When a wind-up toy is wound, its shaft must turn freely clockwise, seen from above, inside the main gear, and take the gear along the other way. This part makes that one-way link: it sits in a recess 1.9 mm deep in the gear, whose rim has 24 saw teeth with tips at 7.9 mm radius and roots at 8.45, each driving face lying parallel to a radius and 5.28 mm to one side of it. From the recess's floor, the shaft's hub offers two flats 3.6 mm apart on a 4.5 mm round, from 0.15 to 1.6 mm up, with a shoulder below them, and a fixed cover is at 2.35. The link carries up to 0.05 N m, must click past the teeth lightly enough for a child, and goes into 200,000 toys a year.

One acetal moulding does the work of pawls, pivots and springs. Two arms lie opposite each other, so their forces balance about the shaft, and with an even number of teeth both engage together.

Each arm is 0.8 mm thick, 1.5 mm high and 7.9 mm long from its spoke to its tip. To pass a tooth it bends about 0.6 mm, a strain near 1.1%, which acetal bears again and again. In drive the arm is pushed along its length: 0.05 N m at 6.2 mm is 8 N, or 4 N each, and an arm this stiff would buckle only at about 55 N while friction holds its tip on the tooth's face. Even with a tip free to slide it would stand about 7 N. So it can be soft to click and still strong to drive.

The hole is 4.6 mm with flats 3.7 mm apart, so the plate drops over the hub and rests on its shoulder. A 6.4 mm hub raises the top to 0.15 mm below the cover, which keeps the plate on its flats.

The part in FreeCAD (millimetres):

```python
"""Pawl plate. Two springy pawls on spokes, on a hub that drops over the flats of the shaft's hub.

The shaft's axis is z, and the floor of the gear's recess is at z = 22.05.
"""

import math

import FreeCAD as App
import Part
from FreeCAD import Vector

CASE_WALL = 1
DIVIDER_Z = 15.6
END_PLAY = 0.15
CHAMBER_Z = DIVIDER_Z + CASE_WALL
CHAMBER_H = 4.3
CHAMBER_TOP = CHAMBER_Z + CHAMBER_H
MAIN_Z = CHAMBER_TOP + END_PLAY
MAIN_WEB = 1
MAIN_BORE = 4.6
ARBOR_R = 3.4
ARBOR_TOP = 24.25
JOURNAL_D = 4.5
JOURNAL_FLATS = 3.6
PAWL_Y, PAWL_T, PAWL_ROOT_X, PAWL_TIP_X, PAWL_SPOKE_W, PAWL_H, PAWL_HUB_D = 5.7, 0.8, 2.7, -5.2, 1.2, 1.5, 6.4
PAWL_Z = MAIN_Z + MAIN_WEB + END_PLAY
PAWL_DISC_R = ARBOR_R + CASE_WALL / 2


def flatted(d, flats, z, height):
    """A round with two flats."""
    cylinder = Part.makeCylinder(d / 2, height, Vector(0, 0, z))
    return cylinder.common(Part.makeBox(flats, 2 * d, height, Vector(-flats / 2, -d, z)))


outer, spoke = PAWL_Y + PAWL_T, PAWL_ROOT_X + PAWL_SPOKE_W

# The spoke's inner side meets the disc's rim here
foot = Vector(PAWL_ROOT_X - PAWL_SPOKE_W, PAWL_ROOT_X, 0)
side = Vector(PAWL_ROOT_X, PAWL_Y, 0) - foot
a, b, c = side.dot(side), foot.dot(side), foot.dot(foot) - PAWL_DISC_R ** 2
rim = foot + side * ((-b + math.sqrt(b * b - a * c)) / a)
middle = (math.atan2(rim.y, rim.x) + math.pi) / 2

# The spoke's outer side is tangent to the disc, so the outline is drawn as one wire
edges = []
for s in (1, -1):
    points = [Vector(s * x, s * y, PAWL_Z) for x, y in (
        (spoke, 0), (spoke, outer), (PAWL_TIP_X, outer), (PAWL_TIP_X, PAWL_Y),
        (PAWL_ROOT_X, PAWL_Y), (rim.x, rim.y))]
    edges += [Part.LineSegment(p, q).toShape() for p, q in zip(points, points[1:])]
    edges.append(Part.Arc(
        points[-1],
        Vector(s * PAWL_DISC_R * math.cos(middle), s * PAWL_DISC_R * math.sin(middle), PAWL_Z),
        Vector(-s * spoke, 0, PAWL_Z)).toShape())

plate = Part.Face(Part.Wire(edges)).extrude(Vector(0, 0, PAWL_H))
plate = plate.fuse(Part.makeCylinder(PAWL_HUB_D / 2, ARBOR_TOP - PAWL_Z, Vector(0, 0, PAWL_Z))).removeSplitter()
plate = plate.cut(flatted(MAIN_BORE, JOURNAL_FLATS + MAIN_BORE - JOURNAL_D, PAWL_Z, ARBOR_TOP - PAWL_Z))

result = plate.removeSplitter()
Part.show(result)
```
